- Keeps rain and dust out between a robot's hull and its screwed deck. The deck is in two parts that meet at y -236 with a 1 mm gap.
- x is from the centre plane, y aft.
- The hull's top is a flat frame between walls at x ±181: side rails inward to ±165, front rim y -399 to -381, rear rim from y 440. Bars cross it at y -360 to -344, -276 to -260 and -246 to -214. The deck covers y -396 to 456.
- Spacer rings, 10 mm across and 2 mm high, hold the deck off the frame at every screw: x ±173 at y -356, -289, -222, -140, -59, 73, 126, 190, 270, 365, 425; (±68, -352); (±68, -268); (±75, -222); (0, 447.5).
- The deck's rear part comes off for each battery change.
- -20 to 50 °C; 60 a year.

The rings fix the gap at 2 mm, so the thickness decides the seal. I take 3 mm closed-cell foam: it is squeezed by a third however hard the screws are driven, and springs back when the deck comes off.

One piece has no joints to leak. It is laser-cut, which costs no die at 60 a year. The outline is 361.4 x 851 mm, 0.3 mm clear of each wall and 0.5 mm inside the deck's ends. Four windows follow the openings of the frame, so foam also lies on all three cross bars. The widest strip, 32 mm, runs under the deck's joint and closes its 1 mm gap from below.

The 29 holes are 10 mm, so each ring sits in the foam and is held in place while the deck goes on. The narrowest foam beside a ring is 2.5 mm, at the rear rim. That is the place to watch when the gasket is handled.

The part in FreeCAD (millimetres):

```python
"""Gasket."""

import FreeCAD as App
import Part
from FreeCAD import Vector

SIDES = (-1, 1)
SHEET_T, PLATE_T = 3, 4
HULL_HALF = 185
FACET = 26
INNER_HALF = HULL_HALF - PLATE_T
NOSE_Y = -425
TAIL_Y = 461
FLANGE_W = 18
RIM_FRONT = NOSE_Y + FACET + FLANGE_W
RIM_REAR = TAIL_Y - SHEET_T - FLANGE_W
RAIL_W = 16
RAIL_X = INNER_HALF - RAIL_W / 2
GASKET_T = 3
DECK_FRONT = -396
DECK_REAR = 456
SEAM_BAR_Y = (-246, -214)
GASKET_RING_D = 10
TAIL_SCREW = (0, 447.5)
DECK_SCREW_Y = (-140, 270, 365, 425)
SADDLE_SCREW_Y = (-356, -289, -222)
HANDLE_Y = (-44, 88)
LUG_STEP = 15
LUG_SCREW_Y = [y - LUG_STEP for y in HANDLE_Y]
EDGE_Y = 158
EDGE_STEP = 32
EDGE_SCREW_Y = (EDGE_Y - EDGE_STEP, EDGE_Y + EDGE_STEP)
RAIL_SCREW_Y = sorted([*SADDLE_SCREW_Y, *DECK_SCREW_Y, *LUG_SCREW_Y, *EDGE_SCREW_Y])
FOOT_SCREW_X, FOOT_SCREW_Y = 68, (-352, -268)


def window(middle, width, height, radius):
    u, v = middle
    box = Part.makeBox(width, height, GASKET_T, Vector(u - width / 2, v - height / 2, 0))
    return box.makeFillet(radius, [e for e in box.Edges if e.BoundBox.ZLength > GASKET_T / 2])


def holes(points, d):
    """Through holes along Z."""
    return [Part.makeCylinder(d / 2, GASKET_T + 2, Vector(x, y, -1)) for x, y in points]


SEAM_SCREWS = [(s * 75, SADDLE_SCREW_Y[-1]) for s in SIDES]  # in the cross bar under the deck's joint
RAIL_SCREWS = [(s * RAIL_X, y) for s in SIDES for y in RAIL_SCREW_Y]
FOOT_SCREWS = [(s * FOOT_SCREW_X, y) for s in SIDES for y in FOOT_SCREW_Y]
GASKET_RINGS = [*RAIL_SCREWS, *FOOT_SCREWS, *SEAM_SCREWS, TAIL_SCREW]  # each screw clamps through a ring, and so sets the foam's squeeze

bays = [RIM_FRONT, *(y + s * RAIL_W / 2 for y in FOOT_SCREW_Y for s in SIDES), *SEAM_BAR_Y, RIM_REAR]
gasket = window((0, (DECK_FRONT + DECK_REAR) / 2), 2 * INNER_HALF - 0.6, DECK_REAR - DECK_FRONT - 1, 2)
for a, b in zip(bays[::2], bays[1::2]):
    gasket = gasket.cut(window((0, (a + b) / 2), 2 * (INNER_HALF - RAIL_W), b - a, 3))
gasket = gasket.cut(holes(GASKET_RINGS, GASKET_RING_D))

result = gasket
Part.show(result)
```
